On the right flank of a robot's turret there is a hand hole for reaching the cables. Design what closes it and also anchors the harness, which leaves upward just inside that wall.

Take x forward from the swing axis and z up from the robot's foot. The hole spans x −75 to 88 and z 231 to 268, in a milled upright face that runs from z 212 to the wall's top at 285. M5 threads are at (−90, 232), (20, 220), (102, 224), (−90, 268), (−18, 277) and (102, 275).

The harness clamp is bought. Its foot lies against the inner side, centred on (55, 298), with M5 inserts 27 mm to each side. It holds a 36 mm sleeve 33 mm inboard. Allow for a snag of 100 N along the sleeve. Coolant splashes the outside. Yearly need: 1,500.

The clamp sits above the wall's top, so the plate has to close the hole and stand up past the rim. One flat piece does both: a lid with a tongue that rises to z = 316 near x = 45 and slopes away on either side.

A 100 N snag, 33 mm inboard, bends the tongue with 3.3 N m. Where it leaves the wall it is about 120 mm wide. In 3 mm sheet that gives 3,300 / (120 × 3² / 6) = 18 MPa, which is little for DC01, and the plate stays stiff under the clamp.

Round the hole the plate overlaps the milled face by at least 17 mm above and below and more at the ends, enough for a bead of sealant. All eight holes are 5.5 mm for M5. The blank is laser cut with rounded corners, tumbled and painted.

The model, in CadQuery:

```python
"""Side plate, drawn flat: x runs forward from the swing axis, y is the height above the robot's foot (the brief's z),
and z points outward from the wall, with z = 0 on the milled face."""

import cadquery as cq

CLEAR = {3: 3.4, 4: 4.5, 5: 5.5, 6: 6.6, 8: 9, 10: 11, 12: 13.5}
PANEL = 3

SIDE_SCREWS = [(-90, 232), (20, 220), (102, 224), (-90, 268), (-18, 277), (102, 275)]
CLAMP_BOLTS = (-27, 27)
TURRET_CLAMP = (55, 298)

# corners (x, y, radius)
SIDE_PLATE = [(-108, 213, 4), (112, 213, 4), (122, 296, 6), (40, 318, 20), (0, 286, 10), (-108, 286, 4)]

plate = cq.Workplane("XY").polyline([(x, y) for x, y, r in SIDE_PLATE]).close().extrude(PANEL)
for x, y, r in SIDE_PLATE:
    plate = plate.edges(cq.selectors.NearestToPointSelector((x, y, PANEL / 2))).fillet(r)

result = (
    plate.faces(">Z")
    .workplane(origin=(0, 0, PANEL))
    .pushPoints(SIDE_SCREWS + [(TURRET_CLAMP[0] + u, TURRET_CLAMP[1]) for u in CLAMP_BOLTS])
    .hole(CLEAR[5])
)
```
